A gantry's beam rests on two uprights through a seat on each (400 a year), which carries 2 kN of weight and, in an emergency stop, 3.1 kN along the upright's length, 220 mm above the seat. Measured outward from the upright's inner edge and sideways from its middle, the upright's top is 78 x 330 mm, with M10 threads at 17 and 61, ±62, and at 39 an 8 mm dowel at -30 and an 8 mm diamond pin at +30; the beam has M10 threads at 102 and 222, ±62, 8 mm dowel holes at 102 and 222 on the middle line, and a 60 mm cable hole at 157, +46. A sheet cover wraps the seat, its inside at 276 outward and ±162 sideways with corners cut from (276, ±84) to (229, ±162), and its M4 screws lie 10 mm above the upright: at 205 on the negative side, 103 and 205 on the positive, and ±50 on the outer.

The beam's screws lie up to 144 mm outside the upright, so the seat is a shelf that overhangs it by 198 mm. I mill it from 6061 plate and face both sides, because it sets the beam's height and level.

It is 20 mm thick. The M10 heads over the upright sink 11 mm, so the beam lies flat above them, and 9 mm of metal remains beneath. The cover's M4 threads then fall in the middle of the edge.

The emergency stop gives 3.1 kN x 220 mm = 682 N m. The beam's two pairs of screws, 124 mm apart, take it at about 2.8 kN each, which is light for M10. The upright's take more, because the lifted pair pulls with 5.5 kN at 162, outside the upright, and the seat tips about the inner edge: at most 5.5 kN x 162 x 61 / (17² + 61²) = 13.6 kN on the screw at 61, against a proof load of 33 kN in class 8.8. The shelf then bends with 5.5 kN x 101 mm = 556 N m, or 51 MPa over half its width, about a fifth of the yield strength of 6061-T6.

The upright's dowels slide into 8 mm holes, and the beam's are pressed into 7.97 mm holes, so each joint comes apart on a known side. The second pin of each pair, at +30 and at 222, is a diamond pin, so the holes' distance may differ by 0.2 mm. The outline follows the cover with 0.3 mm of play at the two long sides. The 60 mm hole passes the cables.

The part in CadQuery (millimetres):

```python
"""Beam seat. x runs outward, y sideways and z up; the origin is on the upright's top, 53 mm outward from its inner edge.
The constants count x from the machine's middle and z from the floor."""

import math
import cadquery as cq

PITCH = {3: 0.5, 4: 0.7, 5: 0.8, 6: 1, 8: 1.25, 10: 1.5, 12: 1.75, 20: 2.5}
CLEAR = {3: 3.4, 4: 4.5, 5: 5.5, 6: 6.6, 8: 9, 10: 11}
COUNTERBORE = {3: 6.5, 4: 8, 5: 10, 6: 11, 8: 15, 10: 18}
SHEET = 2
SHEET_GAP = 0.3  # to each side of a bent cover; its screws draw the flanges up
DOWEL_HOLE = 7.97
WIDE25 = (70, 36, 84, 57, 45, 8)  # block: width, height over all, length, holes across and along, thread
SIDE_OUT = 945
UPRIGHT_IN = 928
UPRIGHT_T = 25
UPRIGHT_L = 330
UPRIGHT_X = SIDE_OUT + WIDE25[1]
UPRIGHT_OUT = UPRIGHT_X + UPRIGHT_T
SEAT_T = 20
COVER_X, COVER_Y = (1158, 1206), (UPRIGHT_L / 2 - 1, 85)  # corners of the drive cover
SEAT_SCREWS = [(x, y) for x in (UPRIGHT_IN + 17, UPRIGHT_OUT - 17) for y in (-62, 62)]
SEAT_DOWELS = [((UPRIGHT_IN + UPRIGHT_OUT) / 2, y) for y in (-30, 30)]
BEAM_SCREWS = [(x, y) for x in (1030, 1150) for y in (-62, 62)]
BEAM_DOWELS = [(x, 0) for x in (1030, 1150)]
CABLE_HOLE = 60
RISER = (1085, 46)


def tap(body, face, points, size, depth):
    """A blind thread, with the tap drill's run-out under it."""
    return (
        body.copyWorkplane(face)
        .pushPoints(points)
        .hole(size, depth)
        .pushPoints(points)
        .hole(size - PITCH[size], depth + 2 * PITCH[size])
    )


def cover_plan(inset):
    """The rear corners of the drive cover's outline."""
    back = inset * math.tan(math.atan2(COVER_X[1] - COVER_X[0], COVER_Y[0] - COVER_Y[1]) / 2)
    across = inset * math.tan(math.atan2(COVER_Y[0] - COVER_Y[1], COVER_X[1] - COVER_X[0]) / 2)
    return [(COVER_X[1] - inset, COVER_Y[1] - back), (COVER_X[0] - across, COVER_Y[0] - inset)]


def shelf_plan(inner):
    half = [(x, y - SHEET_GAP) for x, y in [*cover_plan(SHEET), (inner, COVER_Y[0] - SHEET)]]
    return half + [(x, -y) for x, y in half[::-1]]


seat = (
    cq.Workplane("XY", origin=(-UPRIGHT_X, 0, 0))
    .polyline(shelf_plan(UPRIGHT_IN))
    .close()
    .extrude(SEAT_T)
    .edges("|Z and (not <X)")
    .fillet(4)
    .edges("|Z and <X")
    .fillet(2)
)

# Holes from the top
seat = (
    seat.copyWorkplane(cq.Workplane("XY", origin=(-UPRIGHT_X, 0, SEAT_T)))
    .pushPoints(SEAT_SCREWS)
    .cboreHole(CLEAR[10], COUNTERBORE[10], 11)
    .pushPoints(SEAT_DOWELS)
    .hole(8)
    .pushPoints(BEAM_SCREWS)
    .hole(CLEAR[10])
    .pushPoints(BEAM_DOWELS)
    .hole(DOWEL_HOLE)
    .pushPoints([RISER])
    .hole(CABLE_HOLE)
)

# Three screws for the drive cover, and two for the plate that closes its flank
side = COVER_Y[0] - SHEET
near_side = cq.Workplane("XZ", origin=(-UPRIGHT_X, -side, SEAT_T / 2))
end = cq.Workplane("YZ", origin=(COVER_X[1] - SHEET - UPRIGHT_X, 0, SEAT_T / 2))
far_side = cq.Workplane("ZX", origin=(-UPRIGHT_X, side, SEAT_T / 2))
seat = tap(seat, near_side, [(COVER_X[0] - 25, 0)], 4, 10)
seat = tap(seat, end, [(y, 0) for y in (-50, 50)], 4, 10)
seat = tap(seat, far_side, [(0, x) for x in (UPRIGHT_OUT + 25, COVER_X[0] - 25)], 4, 10)

result = seat
```
